An idler wheel for a rubber track needs a hub, 120 a year. It joins a steel disc, 25 mm thick with a 76.3 mm hole, to two 6206 bearings (30 x 62 x 16) whose inboard faces are 45.4 mm apart, evenly about the disc. Outside each bearing, with a gap of 0.5 mm, sits a shaft seal of 62 x 7 mm, and beyond it, from 47.7 mm off the disc's middle plane, the flange of a fixed collar, 61 mm in diameter, should close the bore to a narrow gap. The fork that holds the axle leaves 110 mm between its arms. A stone in the track can load the wheel with 16.5 kN, and side forces reach 3 kN. The outer rings turn with the wheel, in mud and water.

Outer rings that turn under load creep unless they are pressed in, and both bearings must be in line. I turn the hub from S355, weld it into the disc and only then bore it to 61.98 mm, right through in one pass. That removes the weld's distortion.

A through bore has no shoulders, so two grooves of 65 x 2.15 mm take DIN 472 circlips. Their outer sides lie 22.7 mm from the middle and stop the bearings inward.

The outside is 76 mm, which fits the disc's hole and leaves a 7 mm wall round the bearings. The hub is 106 mm long, 2 mm short of each fork arm. It therefore reaches past the seals and over the collars' flanges, where the same bore leaves a gap of about 0.5 mm against dirt. Chamfers at the mouths lead bearings and seals in.

The model, in CadQuery:

```python
"""Idler hub. Once the disc is welded on, it is bored to size in one pass for both bearings, which stop against two circlips."""

import cadquery as cq

SIDES = (1, -1)  # left, right
STACK_PLAY = 0.3  # a side, where a stack slides between welded and coated plates
RING_GRIP = 0.02
IDLER_COLLAR_L = 16
IDLER_HUB_D = 76
B6206 = (30, 40.4, 62, 16)
IDLER_CLIP = (65, 2.15, 2)  # DIN 472 62: groove's diameter and width, ring's thickness
FORK_HALF = 63
FORK_T = 8

IDLER_HALF = FORK_HALF - FORK_T - STACK_PLAY
IDLER_SEAT = IDLER_HALF - IDLER_COLLAR_L - B6206[3]
IDLER_HUB_HALF = 53
stock = 0

r, R, half, (groove, width, _) = (B6206[2] - RING_GRIP) / 2, IDLER_HUB_D / 2, IDLER_HUB_HALF, IDLER_CLIP
end = [(r - stock, half - 1 - stock), (r + 1, half), (R - 1, half), (R, half - 1)]
result = (
    cq.Workplane("XZ")
    .polyline([*end, *[(u, -z) for u, z in reversed(end)]])
    .close()
    .revolve(360, (0, 0, 0), (0, 1, 0))
)
for s in SIDES:
    result = result.cut(
        cq.Workplane("XY", origin=(0, 0, s * IDLER_SEAT)).circle(groove / 2).extrude(-s * width)
    )
```
